- Turns a removable serving table on a food machine; upright, driven from below.
- Datum: top face of the upper bearing, heights upward.
- Bearings: two 6001, bore 12, from -16 to 0.
- Pulley: bore 12.02, from -28.8 to -18.8, with an M5 set screw.
- A cover plate closes the space below at -32.
- Table: a hexagon socket, 12.9 across flats at its mouth at +1 and 12.82 at its end at +14.5. A 10.1 mm hole runs on to +18.5. The table weighs 0.2 kg and rests at +14.5.
- Loads: 0.55 N m, and a hand pressing 50 N on the rim, 130 mm out.
- The top is splashed with vinegar and water.
- 1,500 a year.

Hexagon bar 12.7 mm across flats fits the table's socket as it comes, so only the two ends need turning. The bar is 303 stainless steel, which cuts easily and stands splashes if it is wiped.

Below the hexagon the shaft is ground to 12.01 mm, a tight fit in the bearings. The step up to the hexagon is the stop against the upper inner ring. A hand on the rim bends the shaft by 50 x 130 = 6,500 N mm, which is 38 MPa in the 12 mm journal.

At +14.5 the hexagon ends in a step on which the table rests. A 10 mm tip runs 6 mm further, 2 mm beyond the table's hole. Its bevelled end enters the socket first, and reaches the hole when the hexagon is 7.5 mm into the socket.

At the foot, a flat 0.8 mm deep and 10 long takes the pulley's set screw. The shaft ends level with the pulley, 3.2 mm above the cover plate.

The part in FreeCAD (millimetres):

```python
"""Table shaft, upright along z. The brief's datum, the top face of the upper bearing, lies at z = 42."""

from math import cos, radians, sin, sqrt

import FreeCAD as App
import Part
from FreeCAD import Vector

HEX = 12.7
JOURNAL = 12
SEAT_R = (JOURNAL + 0.01) / 2
BEARING_WIDTH = 8
TABLE_SEAT = 56.5
TABLE_TIP = 10
BRIDGE_TOP = 26
PULLEY_Z = 13.2


def polar(r, angle):
    return Vector(r * cos(radians(angle)), r * sin(radians(angle)), 0)


def outline(points):
    """A closed outline through points."""
    return Part.Face(Part.makePolygon(points + points[:1]))


def hexagon(flats):
    return outline([polar(flats / sqrt(3), 60 * k) for k in range(6)])


def turned(profile):
    """Revolves corners (radius, height) about z."""
    # Drawn on the YZ plane, so that the seam falls on a flat of the hexagon, not on a corner
    face = outline([Vector(0, r, z) for r, z in profile])
    return face.revolve(Vector(0, 0, 0), Vector(0, 0, 1), 360)


def solid_of(profile):
    """Closes an outer profile along the axis."""
    return [(0, profile[0][1]), *profile, (0, profile[-1][1])]


def hexagon_shaft(profile):
    return turned(solid_of(profile)).common(hexagon(HEX).extrude(Vector(0, 0, 100)))


SHAFT_FLAT = 0.8
TABLE_FLAT = 10
TABLE_SHOULDER = BRIDGE_TOP + 2 * BEARING_WIDTH
TABLE_SHAFT_PROFILE = [(SEAT_R - 0.6, PULLEY_Z), (SEAT_R, PULLEY_Z + 0.6), (SEAT_R, TABLE_SHOULDER), (7.5, TABLE_SHOULDER), (7.5, TABLE_SEAT - 1), (6.5, TABLE_SEAT),
                       (TABLE_TIP / 2, TABLE_SEAT), (TABLE_TIP / 2, 61), (TABLE_TIP / 2 - 1.5, 62.5)]

shaft = hexagon_shaft(TABLE_SHAFT_PROFILE)
flat_x = JOURNAL / 2 - SHAFT_FLAT
shaft = shaft.cut(Part.makeBox(8 - flat_x, 16, TABLE_FLAT, Vector(flat_x, -8, PULLEY_Z)))

result = shaft.removeSplitter()
Part.show(result)
```
